Background: in a roughness probe, a thin horizontal arm tube carries an upright stylus at its front end. This part joins the two. Datum: the point where their axes cross.

Requirements:
- Arm tube: 1.5 mm outside, 1.3 mm bore, front end 1 mm behind the datum.
- Stylus shank: 1 mm across, 12.65 mm long, its top 0.85 mm above the datum. It must stay square to the arm.
- The joint moves in a slot 2.8 mm wide. The slot's roof is 1.3 mm above the datum and must stop the arm after a 0.45 mm rise.
- A fixed leg stands 1.5 mm ahead of the datum; the slot ends 1.7 mm behind it.
- Stylus force is up to 4 mN, with occasional knocks against the roof.
- It sits at the far end of a 34 mm lever, so mass counts heavily.
- 1,000 a year.

At the end of a long lever the aim is the least mass that still grips a long shank squarely. A block 2 mm square and 3 mm high does it, with a 1.05 mm hole that holds the shank over the full 3 mm. The hole's 0.05 mm of play would still let the shank lean by about 1°, nearly 0.2 mm at its lower end, so the shank is bonded in a jig that keeps it square to the arm until the glue has set. Its top is 0.85 mm above the datum, so the block itself meets the slot's roof after 0.45 mm and no separate stop is needed.

A 2 mm width leaves 0.4 mm to each side of the slot, 0.5 mm to the leg and 0.7 mm behind. A pin 1.25 mm across and 3.5 mm long is bonded inside the arm tube, so nothing is added outside it.

In 7075 aluminium the piece weighs about 13.7 mm³ × 2.8 mg/mm³ = 38 mg. The pin is turned off-centre on rectangular bar, and the hole is drilled across.

CAD program (CadQuery, mm):

```python
"""Stylus holder. Joins the stylus to the arm, into whose tube its pin goes; its origin is on the arm's axis."""

import cadquery as cq

BOND = 0.05
SLOT_ROOF = -1.8
SHANK_D = 1
STROKE = 0.45
HOLDER_W, HOLDER_BOTTOM, HOLDER_TOP = 2, -5.25, SLOT_ROOF - STROKE
ARM_Z = -3.1
TUBE_D = 1.5
TUBE_WALL = 0.1
HOLDER_PIN_D, HOLDER_PIN_L = TUBE_D - 2 * TUBE_WALL - BOND, 3.5

pin = (
    cq.Workplane("YZ")
    .workplane(offset=HOLDER_W / 2)
    .circle(HOLDER_PIN_D / 2)
    .extrude(HOLDER_PIN_L)
)

holder = (
    cq.Workplane("XY")
    .workplane(offset=HOLDER_BOTTOM - ARM_Z)
    .rect(HOLDER_W, HOLDER_W)
    .extrude(HOLDER_TOP - HOLDER_BOTTOM)
    .faces(">Z")
    .workplane()
    .hole(SHANK_D + BOND)
    .union(pin)
)

result = holder
```
